Four hundred of these pins are needed a year, to carry the ball bearings of a walking robot's ankle on an aluminium cross. With the cross's end face as datum, the pin has a 14 mm H7 bore with room for 13 mm of length behind the face, and a bearing of 17 × 40 × 12 mm whose near side stands 1 mm in front of it. The bearing swings up to 45° each way under as much as 3.2 kN radially, in both directions, and neither the pin nor the bearing's inner ring may work loose.

With the load reversing at every step, both fits have to be tight. The shank is 14.035 mm over 12 mm of length, an s6 press in the H7 bore. The journal is 17.01 mm and as long as the bearing is wide.

Between them a collar 1 mm thick keeps the bearing off the cross. At 21.5 mm it bears on the inner ring and stays clear of the outer one. Once assembled, the pin is captive between cross and bearing, so it can't walk out even if the press should relax.

The pin is solid 42CrMo4, turned from bar. The load acts 7 mm from the face, so the shank sees 3,200 × 7 / 269 mm³ = 83 MPa, which this steel carries easily. Both ends have 0.5 mm lead-ins for pressing.

CAD program (build123d, mm):

```python
"""Ankle journal."""

from types import SimpleNamespace as Sizes
from build123d import *

SEAT = 0.01
LEAD = 0.5  # lead-in chamfer
FRONT = Plane((0, 0, 0), x_dir=(1, 0, 0), z_dir=(0, -1, 0))  # sketch in x, z


def polygon(points, r=0):
    with BuildSketch() as sketch:
        with BuildLine():
            FilletPolyline(*points, radius=r, close=True) if r else Polyline(*points, close=True)
        make_face()
    return sketch.sketch


def revolved(*profile, mode=Mode.ADD):
    """Turns corners (diameter, z) about z; a third number chamfers that corner."""
    corners, points = [Vector(c[0] / 2, c[1]) for c in profile], []
    for c, before, here, after in zip(profile, corners[-1:] + corners[:-1], corners, corners[1:] + corners[:1]):
        points += [here + (other - here).normalized() * c[2] for other in (before, after)] if len(c) > 2 else [here]
    return revolve(FRONT * polygon(points), Axis.Z, mode=mode)


ANKLE_BEARING = (17, 40, 12)
JOURNAL = Sizes(seat=14, tight=0.035, depth=12, collar=21.5)  # H7/s6, and captive between the cross and its bearing

seat, journal, top = JOURNAL.seat + JOURNAL.tight, ANKLE_BEARING[0] + SEAT, 1 + ANKLE_BEARING[2]
with BuildPart() as pin:
    revolved((0, -JOURNAL.depth), (seat, -JOURNAL.depth, LEAD), (seat, 0), (JOURNAL.collar, 0), (JOURNAL.collar, 1), (journal, 1), (journal, top, LEAD), (0, top))

result = pin.part
```
